This part bends in the fork of a welding robot's forearm and carries the last axis. Origin: where the bend axis (y) and the twist axis (x) cross.

- Fork: faces at y = -29 and y = 22. Its ends are round, 49 mm in radius about the bend axis, and whatever is wider than the gap between the faces must swing past outside them.
- Bend reducer: output face at y = 18, 46 mm pilot, five M5 threads and a 6 mm dowel on a 28 circle. Its screws can only come from the other side.
- Opposite: a 30 x 42 x 7 ball bearing from y = -27 to -20.
- Twist reducer: seat at x = 63, case 86 across, pilot 64 reaching back to x = 56, eight M4 screws on a 76 circle. Its 8 mm input shaft runs in a 22 x 7 bearing from x = 20 to 27.
- Two mitre gears, 21.4 over the teeth, mesh round the origin in grease. One comes in with the twist reducer.

Bending torque peaks at 43 N m. Spatter falls on it. 400 a year.

Light weight counts at the end of the arm, and the outside is a plain drum with a round flange, so it is a solid A356 sand casting, bored from three sides.

The drum is about 96 across and runs from y = -27.5 to 20, leaving 1.5 and 2 mm to the fork. From the near side come the bearing's seat and a 38 mm bore, which is both the gears' room and the way to the reducer's screws. It ends at a 6 mm web. Five M5 screws clamp the web to the output: 5 x 6.5 kN x 0.15 x 14 mm = 68 N m, above the peak, and the dowel clocks it.

From the front, a 64 bore takes the twist reducer and a 22 bore its shaft bearing. The gear on that shaft just passes the 22.

The M4 threads are 8.2 deep and drilled only two pitches further, since the flange is 12 thick. Two M6 ports lead to the gears, one to fill and one to vent.

The model, in CadQuery:

```python
"""Wrist body."""

import math
import cadquery as cq

DRAFT = 1.2  # of the castings
STOCK = 2.5  # on their machined faces
LEAD = 0.5  # lead-in chamfers
SNUG = 0.01
PITCH = {3: 0.5, 4: 0.7, 5: 0.8, 6: 1, 8: 1.25, 10: 1.5, 12: 1.75, 16: 2}
CLEAR = {3: 3.4, 4: 4.5, 5: 5.5, 6: 6.6, 8: 9, 10: 11, 16: 18}


def pull(sketch, reach, back):
    """Extrudes a sketch that lies in the parting to both sides, with draft."""
    parting = cq.Workplane("XZ").placeSketch(sketch)
    return parting.extrude(back, taper=DRAFT, combine=False).union(
        parting.extrude(-reach, taper=DRAFT, combine=False)
    )


def oblong(x0, x1, y0, y1):
    return cq.Sketch().push([((x0 + x1) / 2, (y0 + y1) / 2)]).rect(x1 - x0, y1 - y0)


def turned(points):
    """The solid that a half section, (radius, height), makes about Z."""
    return cq.Workplane("XZ").polyline(points).close().revolve(360, (0, 0, 0), (0, 1, 0)).val()


def bore(steps):
    """A stepped bore, (diameter, depth) from its mouth, with a lead-in."""
    points = [(0, 0.2), (steps[0][0] / 2 + LEAD + 0.2, 0.2)]
    top = -LEAD
    for d, depth in steps:
        points += [(d / 2, top), (d / 2, -depth)]
        top = -depth
    return turned([*points, (0, top)])


def tapped(d, depth, runout=3, point=140):
    """A blind tapped hole; runout is the pitches that it is drilled past its thread."""
    core = (d - PITCH[d]) / 2
    drilled = depth + runout * PITCH[d]
    tip = drilled + core * math.tan(math.radians(90 - point / 2))
    return turned([(0, 1), (d / 2, 1), (d / 2, -depth), (core, -depth), (core, -drilled), (0, -tip)])


def index_mark():
    """A drilled dimple. One on each side of a joint: they stand in line at the axis's zero"""
    return turned([(0, 1), (1.5, 1), (1.5, -0.5), (0, -0.5 - 1.5 * math.tan(math.radians(90 - 118 / 2)))])


BOSS_Y = (29, 22)
UNIT_Y = 36
J5_OUT = 18
J5_OUT_D = 46
J5_OUT_PCD = 28
J6_X = 78
J6_FLANGE = 86
J6_PCD = 76
J6_BODY = 64
J6_DEPTH = 22
J6_SEAT = 63  # where its case bears on the wrist body
WRIST_R, WRIST_NECK_X = 48, 51
WRIST_BEARING = (30, 42, 7)
SHAFT_BEARING = (8, 22, 7)
WRIST_Y = (1.5 - BOSS_Y[0], UNIT_Y - J5_OUT + 2)

# flange, drum and neck
flange = (
    cq.Workplane("YZ", origin=(WRIST_NECK_X - 2, 0, 0))
    .circle(J6_FLANGE / 2)
    .extrude(J6_SEAT - WRIST_NECK_X + 2)
    .intersect(pull(oblong(WRIST_NECK_X, J6_SEAT + STOCK + 1, -60, 60), 50, 50))
)
drum = pull(cq.Sketch().circle(WRIST_R + 0.5), WRIST_Y[1], -WRIST_Y[0])
neck = pull(oblong(0, WRIST_NECK_X + 6, -35, 35), WRIST_Y[1] - 1, -WRIST_Y[0] - 3)
wrist = flange.union(drum).union(neck)

# both bearings float in their seats: the reducers locate
for origin, normal, x_dir, steps in (
    ((0, WRIST_Y[0], 0), (0, -1, 0), (1, 0, 0), [(WRIST_BEARING[1] + SNUG, 8), (38, 12 - WRIST_Y[0])]),
    ((0, WRIST_Y[1], 0), (0, 1, 0), (1, 0, 0), [(J5_OUT_D, 2)]),
    (
        (J6_SEAT, 0, 0),
        (1, 0, 0),
        (0, 1, 0),
        [(J6_BODY, J6_SEAT - J6_X + J6_DEPTH + 0.5), (SHAFT_BEARING[1] + SNUG, J6_SEAT - 14)],
    ),
):
    place = cq.Location(cq.Plane(origin, x_dir, normal))
    wrist = wrist.cut(cq.Workplane(obj=bore(steps).moved(place)))

# screw holes and pin hole for the output of J5
output = cq.Workplane("XZ", origin=(0, UNIT_Y - J5_OUT, 0))
wrist = wrist.cut(output.polarArray(J5_OUT_PCD / 2, 72, 216, 5).circle(CLEAR[5] / 2).extrude(7))
wrist = wrist.cut(
    cq.Workplane("XZ", origin=(0, UNIT_Y - J5_OUT, 0)).pushPoints([(J5_OUT_PCD / 2, 0)]).circle(3).extrude(6.5)
)

# the flange keeps a wall under the drill
wrist = wrist.cut(
    cq.Workplane("YZ", origin=(J6_SEAT, 0, 0))
    .polarArray(J6_PCD / 2, 22.5, 360, 8)
    .eachpoint(tapped(4, 8.2, runout=2), True)
)

# fill and vent of the mitre gears' room
for a in (130, 230):
    c, s = math.cos(math.radians(a)), math.sin(math.radians(a))
    r = WRIST_R + 0.35
    plane = cq.Plane((r * c, -8, -r * s), (0, 1, 0), (c, 0, -s))
    wrist = wrist.cut(cq.Workplane(obj=tapped(6, 8).moved(cq.Location(plane))))
    wrist = wrist.cut(cq.Workplane(plane).circle(1.5).extrude(-30))

wrist = wrist.cut(cq.Workplane(obj=index_mark()).translate((0, WRIST_Y[0] + 5, WRIST_R)))

result = wrist
```
